The case-drain nipple on our loader's coupler block needs a valve that closes it flush when no hose is fitted. The hose's coupler pushes it 16 mm inward to open. Drain pressure is 10 bar at most, so the valve carries 127 mm² × 1 = 127 N.

All depths start at the nipple's face. Its bore is 12.7 mm, with a seal in it, down to 10.5 deep. A 45 degree seat then widens it to 16 mm at 12.15, and it stays 16 mm behind.

A fixed guide with a 4 mm reamed bore begins at 34 deep. Its end, 6.2 mm across, must stop the valve after the 16 mm. The guide is 11.5 mm long and open behind.

The return spring stands at 41 deep: 13.6 mm outside, 11.2 inside, 40 free, 1.85 N/mm, 9.6 solid. Shut, it must beat an estimated 12 N of seal drag.

The face meets mud and road salt. Yearly quantity is 4,000.

Pressure is low here, so guidance and spring force set the shape. The valve is one piece, turned from C45 bar and zinc plated because its face is exposed to salt.

- **Head:** 12.62 mm across in the 12.7 mm bore, flush with the nipple's face. Behind it a 45 degree cone widens to 14.2 mm and stops on the seat.
- **Spring seat:** at 12.5 mm deep it leaves the spring 28.5 mm long, for 11.5 × 1.85 = 21 N against 12 N of drag. Open, the spring is 12.5 mm long, still clear of its 9.6 mm solid length. A 10.5 mm spigot centres it.
- **Pin:** 3.85 mm across, it reaches 39 mm deep, so 5 mm is in the guide even when the valve is shut. Head and pin together keep the valve straight for the first 10.5 mm of the stroke. Then the head leaves its bore and the pin alone guides, over the guide's full 11.5 mm. Its 0.15 mm play lets the head stray 0.075 + 0.15 × 23.5 / 11.5 = 0.4 mm there, and the seat, 1.65 mm wide all round, leads it back in.
- **Stop:** the shoulder at the pin's root is 18 mm deep, so it meets the guide after 16 mm.

Open, the rim leaves π/4 × (16² - 14.2²) = 43 mm² for the oil.

The model, in CadQuery:

```python
"""Drain valve. z runs outward, with the nipple's face at z = 34: a depth in the brief is 34 - z."""

import cadquery as cq

PLAY = 0.08
DRAIN_STROKE = 16
NIPPLE_FACE = 34
NIPPLE_VALVE_D = 12.7
NIPPLE_SEAT = 23.5
POPPET_BACK = 21.5
POPPET_D, GUIDE_BORE, GUIDE_D, GUIDE_FRONT, POPPET_END = 10.5, 4, 6.2, 0, -5  # the valve's pin runs in the fixed guide


def valve_head(bore, face, seat):
    """Outline of a flat valve from its face to behind the cone that stops it."""
    return (0, face), (bore - PLAY, face), (bore - PLAY, seat + PLAY / 2), (bore + 1.5, seat - 0.75), (bore + 1.5, seat - 2)


pin, shoulder = GUIDE_BORE - 0.15, GUIDE_FRONT + DRAIN_STROKE
outline = [*valve_head(NIPPLE_VALVE_D, NIPPLE_FACE, NIPPLE_SEAT), (POPPET_D, POPPET_BACK), (POPPET_D, POPPET_BACK - 2),
           (GUIDE_D, shoulder), (pin, shoulder), (pin, POPPET_END), (0, POPPET_END)]

result = (
    cq.Workplane("XZ")
    .polyline([(d / 2, z) for d, z in outline])
    .close()
    .revolve(360, (0, 0, 0), (0, 1, 0))
    .faces(">Z").edges().chamfer(0.2)
    .faces("<Z").edges().chamfer(0.5)
)
```
